Two parallel links keep a robot's shank at a constant attitude while the leg lifts. This is the upper, undriven one, with 42 mm between its pivots.

At the inner pivot it turns between two posts, 11.2 mm apart, on an M3 screw. At the outer pivot it holds the shank from both sides: the shank is 6 mm thick there, with a 7.4 mm radius round the pivot, and the clamped stack is 20 mm wide. The shank leans 5.5° from upright, foot outward. Its web reaches 4.5 mm inward of the line through its pivots and runs on below, and a rib 10 mm wide stands along its outer side, from 7.4 mm outward of that line. Each pivot has two flanged bearings, 3 × 8 × 4 mm with a 0.9 mm flange, back to back. Steel spacers, 4.5 mm outside, fill the rest of each stack.

The link moves from 40° below level to 55° above, and needs 5° more each way. A plate lies 16.1 mm above the inner pivot and reaches 2.7 mm outward of it. The load is 25 N along the link. Make twelve a year.

The link has an eye at one end and a fork at the other. The eye is 6.0 mm thick: two bearings leave 6.2 mm between their flanges, and the 0.2 mm difference makes sure that the inner rings meet before the flanges pinch the plastic. Its seat is reamed to 7.95 mm for a press fit.

The plate above sets the shape next to the eye. At 60° its corner lies 5.7 mm from the link's centre line. The tongue there is 10 mm high and clears it by 0.7 mm; the 12.6 mm neck would hit, so it starts only 18 mm out.

The fork is 20 mm wide with an 11.2 mm throat, relieved for the shank at full lift. Its lugs are reamed for the spacers, which take the screw's clamping force.

The link is filament-printed in ABS, lying flat, so that the layers run along the pull.

CAD program (CadQuery, mm):

```python
"""Upper link."""

import cadquery as cq

LEAD_IN = 0.3
LINK_L = 42
SPLAY = 5.5
LIFT_HIGH = 55
OVERRUN = 5  # the throat is relieved so far past full lift, for play, print tolerance and overshoot
LINK_H = 12.6
NECK_W = 11
NECK_FROM = 18
FLARE_FROM = 26.5
FLARE_TO = 32.5
FORK_W, FORK_GAP, FORK_FROM, FORK_END = 20, 11.2, 31, 51.5
TONGUE_H, EYE_R = 10, 5.8
SPACER_SEAT = 4.45
BEARING_W = 4
BEARING_FLANGE_T = 0.9
BEARING_SEAT = 7.95  # reamed, for a press fit
EYE_T = 2 * (BEARING_W - BEARING_FLANGE_T) - 0.2  # thin by a print's tolerance, so that the inner rings always meet
SHANK_IN = -4.5
SOCKET_TOP = -20.5


def bore(d, x, length):
    """A through hole along y, centred at x, with a lead-in at each end."""
    r = d / 2
    section = [(0, 0), (r + LEAD_IN, 0), (r, LEAD_IN), (r, length - LEAD_IN), (r + LEAD_IN, length), (0, length)]
    return (
        cq.Workplane("XY", origin=(x, -length / 2, 0))
        .polyline(section)
        .close()
        .revolve(360, (0, 0, 0), (0, 1, 0))
    )


def fork(start):
    """A link's neck, flare and fork from start outward, with the seats of its pivot's spacers."""
    half = [(start, NECK_W / 2), (FLARE_FROM, NECK_W / 2), (FLARE_TO, FORK_W / 2), (FORK_END, FORK_W / 2), (FORK_END, FORK_GAP / 2), (FORK_FROM, FORK_GAP / 2)]
    link = (
        cq.Workplane("XY")
        .polyline([(x, -y) for x, y in half] + half[::-1])
        .close()
        .extrude(LINK_H / 2, both=True)
    )
    for x, r in ((FLARE_FROM, 5), (FLARE_TO, 1.6), (FORK_FROM, 1), (start, 2.2), (FORK_END, 1.3)):
        link = link.edges("|Z").filter(lambda e: abs(e.Center().x - x) < 0.1).fillet(r)
    return link.faces("|Z").edges().fillet(1.1).cut(bore(SPACER_SEAT, LINK_L, FORK_W))


def shank_room(lift, reach):
    """What the shank's web, from a pivot as far as reach, takes from the throat of a link's fork at that angle."""
    return (
        cq.Workplane("XY")
        .box(0.6 - SHANK_IN, EYE_T + 1.2, -reach, centered=(False, True, False))
        .translate((SHANK_IN - 0.6, 0, reach))
        .rotate((0, 0, 0), (0, 1, 0), lift - SPLAY)
        .translate((LINK_L, 0, 0))
    )


tongue = cq.Workplane("XY").box(NECK_FROM + 3, EYE_T, TONGUE_H, centered=(False, True, True))

result = (
    cq.Workplane("XZ")
    .circle(EYE_R)
    .extrude(EYE_T / 2, both=True)
    .union(tongue)
    .cut(bore(BEARING_SEAT, 0, EYE_T))
    .union(fork(NECK_FROM))
    .cut(shank_room(LIFT_HIGH + OVERRUN, SOCKET_TOP))
)
```
